Customers' fingers have an 18.5 mm wide key, 2 mm high and running in the grip direction, and one central M6 screw; this piece joins such a finger to a gripper jaw 44.5 mm wide. From its centre on the jaw's top face, with y toward the other jaw, M5 screws enter the jaw at x ±16.5, y 3.7 and 4 mm dowels stand 5 mm proud at x ±16.5, y -4.7, while a fixed cover 1.5 mm high comes as near as y 8.3 when the jaws shut. It may stand up to 12 mm high, and must take 510 N along y at 30 mm above the jaw and a 294 N pull upward, in a dusty shop; 3,000 a year are needed.

Mild steel S235 gives the M6 screw a sound thread and mills easily from flat bar; zinc plating protects it. The block is 44 x 18 x 10 mm, and the finger slot leaves 8 mm of metal for the thread.

The dowels take the grip force and the screws take the tipping. For a finger pushing outward from inside a part, the block tips about its inner foot, 3.3 mm from the screws: 510 × 30 / 3.3 / 2 = 2.3 kN each, within the preload of an M5 screw. Counterbores 5.7 mm deep sink the heads below the top and leave 4.3 mm of steel under them, but only 1.6 mm where their inner edges reach up to 1.2 mm over the rebate for the cover; about nine tenths of each head's seat has the full 4.3 mm.

The inner edge would run into the cover, so a rebate 2 mm deep and 2.7 mm high is cut along it. It clears the cover by 1.3 mm along the stroke and 1.2 mm above.

The part in build123d (millimetres):

```python
"""Adapter. The rebate, toward +y, rides over the cover as the jaws shut."""

from build123d import *

EDGE = 0.3
ADAPTER_W = 44
ADAPTER_L = 18
ADAPTER_H = 10
ADAPTER_CORNER_R = 0.6
KEY_W, KEY_DEPTH, FINGER_THREAD_D, FINGER_SINK_D = 18.5, 2, 6, 7
REBATE_W, REBATE_H = 2, 2.7
FIX_X, FIX_SCREW_Y, FIX_DOWEL_Y = 16.5, 3.7, -4.7
FIX_WELL_D = 9
FIX_WELL_DEPTH = 5.7
DOWEL_D = 4
FIX_HOLE_D = 5.3
DOWEL_PLAY = 0.05
ON_BASE = (Align.CENTER, Align.CENTER, Align.MIN)
HANGING = (Align.CENTER, Align.CENTER, Align.MAX)
SIDES = (1, -1)
FIX_SCREWS = [(side * FIX_X, FIX_SCREW_Y) for side in SIDES]
FIX_DOWELS = [(side * FIX_X, FIX_DOWEL_Y) for side in SIDES]

with BuildPart() as adapter:
    with BuildSketch():
        RectangleRounded(ADAPTER_W, ADAPTER_L, ADAPTER_CORNER_R)
    extrude(amount=ADAPTER_H)
    chamfer(adapter.edges().group_by(Axis.Z)[-1] + adapter.edges().group_by(Axis.Z)[0], EDGE)
    with Locations((0, 0, ADAPTER_H)):
        Box(KEY_W, ADAPTER_L, KEY_DEPTH, align=HANGING, mode=Mode.SUBTRACT)
        with Locations(*FIX_SCREWS):
            CounterBoreHole(FIX_HOLE_D / 2, FIX_WELL_D / 2, FIX_WELL_DEPTH)
        with Locations(*FIX_DOWELS):
            Hole((DOWEL_D + DOWEL_PLAY) / 2)
    with Locations((0, 0, ADAPTER_H - KEY_DEPTH)):
        CounterSinkHole(FINGER_THREAD_D / 2, FINGER_SINK_D / 2, counter_sink_angle=90)
    with Locations(*FIX_DOWELS):
        Cone(DOWEL_D / 2 + EDGE, DOWEL_D / 2 - EDGE, 2 * EDGE, align=ON_BASE, mode=Mode.SUBTRACT)
    with Locations((0, ADAPTER_L / 2, 0)):
        Box(ADAPTER_W, REBATE_W, REBATE_H, align=(Align.CENTER, Align.MAX, Align.MIN), mode=Mode.SUBTRACT)

result = adapter.part
```
